This plate closes the top of a quadcopter's arm clamp and is the floor of its electronics bay. Quantity: 3,000 a year.

Positions are from the craft's centre, x toward the tail.
- Arm screws, M3 from below: (±18.5, ±25.7). Board-stack screws, M3 from below: (±15.25, ±15.25). Both sets must find their thread here, as no spanner reaches in from above.
- Standoff screws, M3, pass through at (±30.3, ±18).
- Video unit centred on x 57: M2 on a 25.5 mm square. Other units need M2 on 20 mm and M3 on 30.5 mm. Air must reach its underside.
- A capacitor's bare legs cross the plate's level near x -30, y ±2.5. Stay 3 mm away, as a later build may use a conductor.
- Two 5 mm posts stand at (84, ±9.75).

Each arm leaves the plate 37 mm from the centre and presses up there with about 50 N at full thrust and 80 N in a 9 g landing. The video unit's screws end 4.5 mm above your underside and need 2 mm of thread. Cost matters more than stiffness.

A flat part with many holes and a free outline suits routing from sheet. I take phenolic laminate for its price; it is softer than carbon laminate, and the outline serves for either. At 2 mm thick it leaves the video unit's screws 2.5 mm of thread.

The plate is widest over the arms, where the 80 N acts, and narrows to 32 mm beside the video unit. It ends at x 77, short of the posts. The front edge is notched back to x -26, which keeps the capacitor's legs 3 mm clear.

Arm and stack positions get 4.2 mm holes for knurled press nuts. The nuts sit on the upper face, so tightening from below pulls them against the plate. Through holes are 3.2 mm for M3 and 2.2 mm for M2. The M2 and M3 patterns for different video units leave only 0.8 mm between neighbouring holes, acceptable because one pattern is used at a time.

A vent opens under the video unit, and a diamond window in the centre. Inside corners have a 1.3 mm radius for the cutter.

CAD program (CadQuery, mm):

```python
"""Middle plate."""

import math
import cadquery as cq

MID_T = 2
M2_CLEAR, M3_CLEAR, NUT_HOLE = 2.2, 3.2, 4.2
CORNER_R, NOOK_R = 0.8, 1.3  # outside corners, and inside corners as the router leaves them
QUARTERS = [(-1, -1), (1, -1), (1, 1), (-1, 1)]  # front left, rear left, rear right, front right
STACK = 30.5
VIDEO_PITCH = 25.5
ARM_BOLT = (18.5, 25.7)
POST = (30.3, 18)
VIDEO_X = 57


def four(x, y, about=0):
    return [(about + i * x, j * y) for i, j in QUARTERS]


def whole(half):
    """An outline from its right half."""
    return [*half, *((x, -y) for x, y in reversed(half) if y)]


ARM_BOLTS = four(*ARM_BOLT)
POSTS = four(*POST)
STACK_HOLES, VIDEO_HOLES = four(STACK / 2, STACK / 2), four(VIDEO_PITCH / 2, VIDEO_PITCH / 2, VIDEO_X)
WAIST = [(5.5, 19.7), (15.5, 30), (18.5, 30.6)]  # the edge that arms, bottom and middle plate share
LOBE = [*WAIST, (23.5, 28.5), (35.5, 21.5)]
REAR_BAY = [(38, 19.3), (46, 19.3), (49, 16), (66, 16), (70.5, 19.3), (76, 19.3), (77, 15)]
CENTRE = [*((-x, y) for x, y in reversed(LOBE)), *LOBE]
REAR_VENT = whole([(48, 0), (48, 5), (52, 9), (62, 9), (66, 5), (66, 0)])
MID_NOTCH = [(-26, 0), (-26, 4), (-35.5, 13)]  # carbon conducts: the front edge stands clear of the capacitor's bare legs
MID_OUTLINE = whole([*MID_NOTCH, *CENTRE, *REAR_BAY, (77, 0)])
MID_WINDOWS = [REAR_VENT, [(-9, 0), (0, 9), (9, 0), (0, -9)]]
SPARE_HOLES = four(10, 10, VIDEO_X), four(STACK / 2, STACK / 2, VIDEO_X)  # for other video units: M2 on 20, M3 on 30.5


def rounded(points, outer=CORNER_R, inner=NOOK_R):
    """A polygon whose outside corners have one radius and whose inside corners another."""
    pts = [cq.Vector(*p) for p in points]
    if sum(a.cross(b).z for a, b in zip(pts, pts[1:] + pts[:1])) < 0:
        pts.reverse()
    corners = []
    for before, at, after in zip(pts[-1:] + pts[:-1], pts, pts[1:] + pts[:1]):
        u, v = (at - before).normalized(), (after - at).normalized()
        turn = math.atan2(u.cross(v).z, u.dot(v))
        if abs(turn) > 1e-6:
            run = (outer if turn > 0 else inner) * math.tan(abs(turn) / 2) * (abs(turn) > 0.1)
            corners.append((at - u * run, at + v * run))
    first = corners[0][1]
    profile = cq.Workplane("XY").moveTo(first.x, first.y)
    for start, end in corners[1:] + corners[:1]:
        profile = profile.lineTo(start.x, start.y)
        if start != end:
            profile = profile.tangentArcPoint((end.x, end.y), relative=False)
    return profile.close()


def window(points):
    return rounded(points, NOOK_R, CORNER_R)


MID_HOLES = {NUT_HOLE: [*ARM_BOLTS, *STACK_HOLES], M3_CLEAR: [*POSTS, *SPARE_HOLES[1]], M2_CLEAR: [*VIDEO_HOLES, *SPARE_HOLES[0]]}

routed = rounded(MID_OUTLINE).extrude(MID_T)
for points in MID_WINDOWS:
    routed = routed.cut(window(points).extrude(MID_T))
for d, places in MID_HOLES.items():
    routed = routed.cut(cq.Workplane("XY").pushPoints(places).circle(d / 2).extrude(MID_T))

result = routed
```
